- Lifts a sprung thermal print head for loading, and must hold it open with no hand on the lever.
- Turns with a 10 mm shaft that has a flat 0.5 mm deep, which faces straight down with the head shut. The lever turns 110 degrees anticlockwise, from stop to stop.
- Works on the underside of an 8 mm steel rod fixed to the head. With the head shut, the rod is level, its underside 11 mm above the shaft's axis, and must not be touched. With the head open, the rod is tilted 15 degrees, its right end up, and its underside is 23.5 mm from the axis.
- The rod's centre line is 8 mm from the plate that carries the shaft.
- A fixed bar stands 12 mm to the left of the axis; its top is 1 mm above the axis.
- The springs press the rod down with up to 70 N.
- Used a few times a day; 150 a year.

Two positions matter here, shut and open, so the outline is a round base with one nose. The base radius is 9.5 mm. That leaves 1.5 mm under the shut rod, so the springs' whole force goes into printing, and 2.5 mm to the bar on the left. With the head open, the nose leans over the bar and its flank still clears it by about 1.7 mm.

The nose ends in a flat 23.5 mm from the axis and 8 mm wide, between two 6 mm radii. The corner reaches 24.0 mm. The rod must therefore rise almost half a millimetre over it before it settles, and the springs then hold the cam on its flat.

I mill it from 6061, 10 mm thick, which covers the rod's line of contact, and anodise it. An M4 set screw through the base locks it on the shaft's flat.

The weak spot is the radius crossing the round rod. They meet almost at a point, and 70 N will press a shallow track into the aluminium. With a few openings a day I accept that, subject to a life test.

The part in build123d (millimetres):

```python
"""Lift cam. At the end of the lever's turn its flat lies under the rod.

It is drawn as it stands with the head shut, about the shaft's axis; y = 0 is the face next to the plate.
PIVOT (the head's hinge) and CAM (the shaft) are x and z, LIFT_ROD is y and z, all from another origin, on the printer.
"""

import math
from build123d import *

X, Y, Z = Vector(1, 0, 0), Vector(0, 1, 0), Vector(0, 0, 1)
CUT = Mode.SUBTRACT


def at(point, way=Z, x=None):
    """A place whose z points along way."""
    way = Vector(way).normalized()
    return Location(Plane(Vector(point), x_dir=x or (Y if abs(way.X) > 0.99 else (X - way * way.X)), z_dir=way))


def polar(centre, radius, degrees):
    return centre[0] + radius * math.cos(math.radians(degrees)), centre[1] + radius * math.sin(math.radians(degrees))


PIVOT = (26.5, 44)
LIFT_ROD = (-189, 28)
LIFT_ROD_D = 8
CAM = (79, 13)
CAM_BASE = 9.5
CAM_OPEN = 15
CAM_TURN = 110
CAM_T = 10
CAM_FLAT = ((CAM[0] - PIVOT[0]) * math.sin(math.radians(CAM_OPEN)) + (PIVOT[1] - CAM[1]) * math.cos(math.radians(CAM_OPEN)) - (PIVOT[1] - LIFT_ROD[1]) - LIFT_ROD_D / 2)


def on(point, y=0, way=Y):
    """A place at (x, z) whose own z runs along the shaft, away from the plate."""
    return at((point[0], y, point[1]), way, X)


def rod(places, d, z0, z1, mode=Mode.ADD):
    """Round stock, or a hole, from z0 to z1 along the z of each place."""
    with Locations(*[p * Pos(0, 0, (z0 + z1) / 2) for p in (places if isinstance(places, list) else [places])]):
        return Cylinder(d / 2, abs(z1 - z0), mode=mode)


def sweep_along(sketch, way, start, end, mode=Mode.ADD):
    """Extrudes a sketch that lies through the origin from start to end along way."""
    return extrude(Pos(way * start) * sketch, end - start, dir=way, mode=mode)


def wrapped(wheels, shift, closed=False):
    """The line of a band over wheels (u, v, radius; positive if it passes clockwise), shifted to its left."""
    wheels = [(Vector(u, v), r + shift) for u, v, r in wheels]
    runs = []
    for (a, ra), (b, rb) in zip(wheels, wheels[1:] + wheels[:closed]):
        along, lean = (b - a).normalized(), (ra - rb) / (b - a).length
        left = along * lean + Z.cross(along) * math.sqrt(1 - lean ** 2)
        runs.append((a + left * ra, b + left * rb))
    edges = [Edge.make_line(*run) for run in runs]
    for (p, q), (r, _) in zip(runs, runs[1:] + runs[:closed]):
        if (r - q).length > 1e-4:
            edges.append(Edge.make_tangent_arc(q, (q - p).normalized(), r))
    return edges, runs[0][0], runs[-1][1]


corner, half, angle = 6, 4, 90 + CAM_OPEN - CAM_TURN
corners = [(*polar(polar((0, 0), CAM_FLAT - corner, angle), s * half, angle + 90), corner) for s in (1, -1)]
with BuildPart() as part:
    sweep_along(Plane.XZ * Face(Wire(wrapped([(0, 0, CAM_BASE), *corners], 0, True)[0])), Y, 0, CAM_T)
    rod(on((0, 0)), 10, 0, CAM_T, CUT)
    rod(at((0, CAM_T / 2, 0), -Z), 4, 0, 2 * CAM_BASE, CUT)

result = part.part
```
